Cross frame behind the fuel bay of a small aircraft. Datum: fuselage axis, x sideways, z up, in mm.

The shell's inside is about 196 half-wide at z = −44, 155 at z = 100 and 171 at z = −120; top 218, bottom −168. From about z = −66 to 17 the hollow wing roots open its sides, and no wall stands there. Battens 12 square run along the shell's top and bottom seams.

Tabs that enter the frame:
- two spar webs, 6 × 56, at x = ±130, z = −42
- front floor, 24 × 4, at x = ±84, z = −102
- rear floor, 24 × 4, at x = ±44, z = −102
- tank shelf, 24 × 4, at x = ±84, z = 4

Each web brings up to 700 N vertically. Cable bundles up to 35 across pass at x = ±78, z = −72. Fuel hoses pass above the tank shelf. Mass matters. 40 a year.

Everything meets this frame at slots in one plane, so it can be a flat sheet. Laser-cut 4 mm plywood gives exact slots without tooling, is light and glues well. The slots also locate floors, shelf and webs during assembly.

The edge follows the shell with a 0.08 mm glue line, and runs free across the two wing roots. Above z = 16 only the top batten enters, at the edge, so I open one large window for the hoses and leave a 30 mm rim. Below that line the sheet stays mostly whole, because all the tabs are there.

Each mortise is 0.2 mm larger than its tab. A web's 700 N passes through glue on both cheeks, 2 × 56 × 4 mm, at 1.6 MPa. The two floors enter at different x, so their tabs don't meet in the same slot.

Holes of 40 mm pass the cables. An 84 × 66 mm opening in the middle and two of 60 × 30 mm near the belly save mass. Notches at top and bottom take the battens.

The model, in build123d:

```python
"""Rear spar frame. The sheet is drawn flat: its y is the brief's z, and its thickness lies along z."""

import math
from collections import namedtuple
from functools import cache
from build123d import *

HULL_WALL = 1.5
PLY = 4
THICK_PLY = 6
BOND = 0.08
SLIP = 0.2
GLUE_PLAY = 0.3
HULL = ((0, 0, 0, 0, 0), (25, 43, 45, -37, -3), (80, 85, 94, -80, -10), (180, 134, 146, -123, -24), (330, 173, 186, -158, -42), (520, 195, 205, -174, -55), (760, 206, 212, -178, -61),
        (1050, 210, 215, -178, -62), (1400, 208, 217, -175, -60), (1800, 198, 220, -170, -44), (2230, 182, 218, -157, -5), (2350, 171, 208, -144, 11), (2430, 147, 182, -117, 23), (2490, 100, 130, -68, 30))
KEEL_LEAN = 0.03  # draft of the belly toward the centre seam
COWL_START = 2230
Opening = namedtuple("Opening", "front rear low front_r rear_r")
FRONT_HATCH = Opening(100, 1002, 24, 70, 100)
COWL_SCREWS = (-40, 45, 135, 220)
COWL_SCREW_Y = 2243
COWL_BOSS = 7
STUD_HOLE = 8.2
FRAME_Y = {"Nose frame": 248, "Bay frame": 624, "Hatch frame": 1002, "Front spar frame": 1402, "Rear spar frame": 1792, "Firewall": COWL_START - THICK_PLY / 2}
FRAME_RIM = 30
DECK_Z = -100
TANK_Z = 6
TENON, FRONT_TENON_X, REAR_TENON_X = 24, 44, 84
KEEL_X = 24
KEEL_TENON_Z = -138
WEB_X = 130
WEB_TENON = 56
WEB_TENON_Z = -42
BATTEN = 12  # square, behind the seam between the shells
BATTENS = {"Front keel": (246, 760, -1), "Middle keel": (850, 1154, -1), "Rear keel": (1220, 2224, -1), "Front spine": (1000, 1404, 1), "Middle spine": (1790, 1878, 1), "Rear spine": (2142, 2224, 1)}  # from, to, below or above
FRAME_WAY, HOSE_WAY = (78, -72, 40), (45, 160, 40)  # x, z, diameter of the ways through the spar frames
AIR_WAY, ENGINE_WAY, THROTTLE_WAY, FUEL_WAY = (118, 40, 56), (22, -82, 18), (60, 146), (0, 146)  # through the firewall
THRUST_Z = 30
ENGINE_MOUNTS = (110, 140)
SHIELD_T = 0.3
UP = Vector(0, 0, 1)
LEFT = Vector(1, 0, 0)
RIGHT = Vector(-1, 0, 0)
AFT = Vector(0, 1, 0)


def sin(a):
    return math.sin(math.radians(a))


def cos(a):
    return math.cos(math.radians(a))


def spot(at, z=UP, x=None):
    """A place whose z points out of the work; x is turned square to it."""
    z = Vector(z).normalized()
    x = Vector(x) if x is not None else LEFT if abs(z.X) < 0.9 else AFT
    return Location(Plane(Vector(at), x_dir=x - z * x.dot(z), z_dir=z))


def corners(w, h):
    return [(i * w / 2, k * h / 2) for i in (-1, 1) for k in (-1, 1)]


def steps(a, b, count):
    return [a + (b - a) * k / count for k in range(count + 1)]


def solve(rising, low, high):
    for _ in range(36):
        middle = (low + high) / 2
        low, high = (middle, high) if rising(middle) < 0 else (low, middle)
    return low


@cache
def curvatures(rows):
    gaps = [b[0] - a[0] for a, b in zip(rows, rows[1:])]
    bend = [[0.0] * len(rows[0]) for _ in rows]
    for _ in range(40):
        for k in range(1, len(rows) - 1):
            g, h = gaps[k - 1], gaps[k]
            bend[k] = [(3 * ((c - b) / h - (b - a) / g) - (g * p + h * q) / 2) / (g + h) for a, b, c, p, q in zip(*rows[k - 1:k + 2], bend[k - 1], bend[k + 1])]
    return bend


@cache
def between(rows, at):
    """The row at any station, on a fair curve through the table."""
    k = max(i for i in range(len(rows) - 1) if rows[i][0] <= at or i == 0)
    gap = rows[k + 1][0] - rows[k][0]
    t = (at - rows[k][0]) / gap
    return [(1 - t) * a + t * b + gap * gap / 6 * (((1 - t) ** 3 - 1 + t) * p + (t ** 3 - t) * q) for a, b, p, q in zip(rows[k], rows[k + 1], *curvatures(rows)[k:k + 2])][1:]


def outward(surface, s, a):
    """The surface's normal, and that of its section's plane."""
    first, second, third = (surface(s, k) for k in (0, 90, -90))
    across = (second - first).cross(third - first).normalized()
    normal = (surface(s + 0.05, a) - surface(s - 0.05, a)).cross(surface(s, a + 0.05) - surface(s, a - 0.05)).normalized()
    flat = normal - across * normal.dot(across)
    return (normal if flat.dot(surface(s, a) - (second + third) / 2) > 0 else -normal), across


def grown(surface, s, a, by):
    """The point of the same section that lies a wall's thickness outside the surface (inside, if negative)."""
    if not by:
        return surface(s, a)
    normal, across = outward(surface, s, a)
    lean = normal.dot(across)
    return surface(s, a) + (normal - across * lean) * (by / (1 - lean * lean))


def arcs(points):
    """Edges through a run of points, three to an arc."""
    return [Edge.make_three_point_arc(*points[k:k + 3]) for k in range(0, len(points) - 2, 2)]


def arc_face(*runs):
    edges = []
    for run, after in zip(runs, (*runs[1:], runs[0])):
        edges += arcs(run) + ([Edge.make_line(run[-1], after[0])] if math.dist(run[-1], after[0]) > 1e-6 else [])
    face = Face(Wire(edges))
    return face if face.normal_at().Z > 0 else -face


HULL_ROWS = tuple((math.sqrt(y), *row) for y, *row in HULL)


def hull(y, a):
    half, top, low, widest = between(HULL_ROWS, math.sqrt(y))
    c, s = cos(a), sin(a)
    return Vector(half * c, y, widest + ((top - low) / 2 - KEEL_LEAN * half * abs(c) * (1 - s) / 2) * s + ((top + low) / 2 - widest) * s * s)


def cowl_screws():
    return [spot(hull(COWL_SCREW_Y, a), outward(hull, COWL_SCREW_Y, a)[0].project_to_plane(Plane.XZ), AFT) for a in COWL_SCREWS]


def ply_t(name):
    return THICK_PLY if name == "Firewall" else PLY


DECKS = dict(zip(("Nose deck", "Turret deck", "Battery deck", "Centre deck", "Rear deck"), zip(FRAME_Y, list(FRAME_Y)[1:])))
COWL_LUG = (COWL_SCREW_Y - COWL_START - SHIELD_T, 24, 16)


def sheet(sketch, thickness):
    """Flat pieces lie on both sides of their middle plane, so that either hand can use them."""
    with BuildPart() as piece:
        extrude(sketch.sketch, amount=thickness / 2, both=True)
    return piece.part


def holes(d, spots):
    with BuildSketch() as circles:
        with Locations(*spots):
            Circle(d / 2)
    return circles.sketch


def slots(w, h, spots, r=0):
    with BuildSketch() as boxes:
        with Locations(*spots):
            RectangleRounded(w, h, r) if r else Rectangle(w, h)
    return boxes.sketch


def pair(x, y):
    return [(-x, y), (x, y)]


def hull_section(name, by, count):
    """The hull's inside at the narrower face of a frame."""
    faces = [FRAME_Y[name] + k * ply_t(name) / 2 for k in (-1, 1)]
    side = [min((grown(hull, y, a, -HULL_WALL - by) for y in faces), key=lambda p: math.hypot(p.X, p.Z)) for a in steps(-90, 90, 2 * count)]
    side = [(0, side[0].Z), *((p.X, p.Z) for p in side[1:-1]), (0, side[-1].Z)]
    return arc_face(side, [(-x, z) for x, z in side[::-1]])


def lug_screws():
    back, _, depth = COWL_LUG
    return [at * Pos(0, 0, -COWL_BOSS) * spot((-back - SHIELD_T - THICK_PLY, y, -depth / 2), RIGHT) for at in cowl_screws() for y in (-7, 7)]


def engine_holes(air_play):
    return [holes(6.6, [(x, THRUST_Z + z) for x, z in corners(*ENGINE_MOUNTS)]), holes(ENGINE_WAY[2], [*pair(*ENGINE_WAY[:2]), THROTTLE_WAY]), holes(STUD_HOLE, [FUEL_WAY]),
            holes(AIR_WAY[2] + air_play, pair(*AIR_WAY[:2])), holes(4.4, [(at.position.X, at.position.Z) for at in lug_screws()])]


def seam_height(y, face):
    """The shells' inside at the edges of a batten, less a glue line."""
    inside = lambda a: grown(hull, y, face * a, -HULL_WALL - BOND)
    return inside(solve(lambda a: BATTEN / 2 - inside(a).X, 80, 90)).Z


def batten_notches(name):
    faces = [FRAME_Y[name] + k * ply_t(name) / 2 for k in (-1, 1)]
    return [slots(BATTEN + SLIP, 40, [(0, face * (min(face * seam_height(y, face) for y in faces) - BATTEN - BOND + 20))]) for front, rear, face in BATTENS.values() if front < FRAME_Y[name] < rear]


name = "Rear spar frame"

mortises = [at for deck in DECKS.values() if name in deck for at in pair(FRONT_TENON_X if name == deck[0] else REAR_TENON_X, DECK_Z - PLY / 2)]
with BuildSketch() as window:
    add(hull_section(name, FRAME_RIM, 4))
    with Locations((0, TANK_Z + 10 if "spar" in name else DECK_Z if name == "Hatch frame" else DECK_Z + 10)):  # this frame's window starts at 16
        Rectangle(600, 600, align=(Align.CENTER, Align.MIN), mode=Mode.INTERSECT)
with BuildSketch() as outline_:
    add(hull_section(name, BOND, 14))
    add([slots(TENON + SLIP, PLY + SLIP, mortises), *batten_notches(name)], mode=Mode.SUBTRACT)
    add(engine_holes(GLUE_PLAY) if name == "Firewall" else holes(HOSE_WAY[2], pair(*HOSE_WAY[:2])) if name == "Front spar frame" else window.sketch, mode=Mode.SUBTRACT)
    if name in DECKS["Nose deck"]:
        add(slots(600, 600, [(0, FRONT_HATCH.low + 298)]), mode=Mode.SUBTRACT)
    if name in DECKS["Battery deck"]:
        add(slots(THICK_PLY + SLIP, TENON + SLIP, pair(KEEL_X, KEEL_TENON_Z)), mode=Mode.SUBTRACT)
    if name in DECKS["Centre deck"]:
        add([slots(THICK_PLY + SLIP, WEB_TENON + SLIP, pair(WEB_X, WEB_TENON_Z)), holes(FRAME_WAY[2], pair(*FRAME_WAY[:2]))], mode=Mode.SUBTRACT)
        add(slots(TENON + SLIP, PLY + SLIP, pair(FRONT_TENON_X if name == DECKS["Centre deck"][0] else REAR_TENON_X, TANK_Z - PLY / 2)), mode=Mode.SUBTRACT)
    if name in ("Bay frame", "Hatch frame", "Rear spar frame"):
        add(slots(60, 30, pair(72, KEEL_TENON_Z + 4), 14), mode=Mode.SUBTRACT)
    if name == "Rear spar frame":
        add(slots(84, 66, [(0, -52)], 15), mode=Mode.SUBTRACT)

result = sheet(outline_, ply_t(name))
```
